- Double gear that takes the motor's speed down by 47:9 and passes it on at 42:9. Datum: its own axis, with z 0 at the underside of its larger teeth.
- Driver: brass pinion 8.2 mm away, z −0.3 to 2.1; 9 teeth, module 0.3, shift 0.55.
- Driven: wheel 9 mm away, z 2.2 to 3.9, 15.2 mm across; 42 teeth, module 0.35, shift −0.33. All teeth have a 20° pressure angle.
- It spins on a fixed 1.5 mm steel pin, which rises from a 4.4 mm boss with its top at z 1.15. The floor round the boss is at z −0.2.
- Another gear on the same pin starts at z 4.1.
- 0.026 N·m at stall, about 2,700 rpm running; greased, −10 to +50 °C.
- Quantity: 200,000 a year.

The small teeth work hardest. At stall they carry 0.026 / 0.00148 = 17.6 N, or 30 MPa over face and module. Acetal bears that and runs well on a greased steel pin, so the gear is one acetal moulding.

At module 0.3, 9 and 47 teeth would stand 8.4 mm apart. A shift of −1.15 on the wheel brings them to the 8.2 mm asked for. The wheel's face is 2 mm, which ends 0.2 mm below the next wheel that passes over it.

The upper pinion has nine teeth at module 0.35, shifted by 0.55 for thick roots. They leave 0.56 mm of wall round the bore. It is 2.05 mm long and covers the driven wheel's 1.7 mm face.

A dish 1.2 mm deep in the underside lets the gear sit down over the boss with 0.05 mm of play. That leaves 2.85 mm of bore on the pin, with 0.03 mm of running clearance. The bore's lower edge is bevelled to find the pin.

The model, in build123d:

```python
"""First gear."""

import math
from collections import namedtuple
from build123d import *

Z_DECK = 20
LEAD_IN = 0.3
Gear = namedtuple("Gear", "module teeth shift tip_d thinning")  # thinning: of each tooth, as a share of the module
PRESSURE_ANGLE = 20
WHEEL_1 = Gear(0.3, 47, -1.15, 13.94, 0.07)
PINION_1 = Gear(0.35, 9, 0.55, 4.14, 0.05)
FACE_1 = 2
FACE_2 = 1.7
GEAR_GAP = 0.2
END_PLAY = 0.05
Z_WHEEL_1 = Z_DECK + GEAR_GAP
Z_WHEEL_2 = Z_WHEEL_1 + FACE_1 + GEAR_GAP
Z_WHEEL_4 = Z_WHEEL_2 + FACE_2 + GEAR_GAP
DISH_1_R = 5.4
DISH_1 = 1.2
PIN_D = 1.5
RUN = 0.03  # of the gears on their pins, from ground core pins
GEAR_BORE = PIN_D + RUN
ON_BASE = (Align.CENTER, Align.CENTER, Align.MIN)


def level(z):
    return Plane.XY.offset(z)


def polar(radius, angle):
    return radius * math.cos(angle), radius * math.sin(angle)


def toothed(gear, z, turn=0):
    """Involute teeth with full round roots; the first tooth points along +x, turned on by so many pitches."""
    module, teeth, shift, tip_d, thinning = gear
    alpha, pitch = math.radians(PRESSURE_ANGLE), 2 * math.pi / teeth
    base = module * teeth / 2 * math.cos(alpha)
    tip, root = tip_d / 2, module * (teeth / 2 - 1.25 + shift)
    involute = lambda a: math.tan(a) - a
    at_base = (math.pi / 2 + 2 * shift * math.tan(alpha) - thinning) / teeth + involute(alpha)
    half_tooth = lambda r: at_base - involute(math.acos(base / r))
    # the root's round runs into the flank at a tangent, or on a pinion at the base circle
    centre = base
    for _ in range(20):
        centre = max(base, root + base * (pitch / 2 - half_tooth(centre)))
    start = math.hypot(base, max(0, math.sqrt(centre**2 - base**2) - (centre - root)))
    flank = [(r, half_tooth(r)) for r in (start + (tip - start) * (k / 4) ** 1.5 for k in range(5))]
    rising = [polar(r, -half) for r, half in flank]
    falling = [polar(r, half) for r, half in reversed(flank)]
    with BuildLine() as tooth:
        Spline(*rising)
        ThreePointArc(rising[-1], (tip, 0), falling[0])
        Spline(*falling)
        ThreePointArc(falling[-1], polar(root, pitch / 2), polar(start, pitch - flank[0][1]))
    return all_round(tooth.edges(), teeth, z, turn)


def all_round(edges, count, z, turn=0):
    """The face inside so many copies of one tooth's edges."""
    with BuildSketch(level(z)) as plan:
        make_face([edge.rotate(Axis.Z, (k + turn) * 360 / count) for k in range(count) for edge in edges])
    return plan.sketch


height = Z_WHEEL_4 - END_PLAY - Z_WHEEL_1
with BuildPart() as gear:
    extrude(toothed(WHEEL_1, 0), FACE_1)
    extrude(toothed(PINION_1, FACE_1), height - FACE_1)
    Cone(DISH_1_R, DISH_1_R - 0.2, DISH_1, align=ON_BASE, mode=Mode.SUBTRACT)
    Cylinder(GEAR_BORE / 2, height, align=ON_BASE, mode=Mode.SUBTRACT)
    chamfer(gear.edges().filter_by(GeomType.CIRCLE).filter_by(lambda e: abs(e.radius - GEAR_BORE / 2) < 1e-6).sort_by(Axis.Z)[0], LEAD_IN / 2)

result = gear.part
```
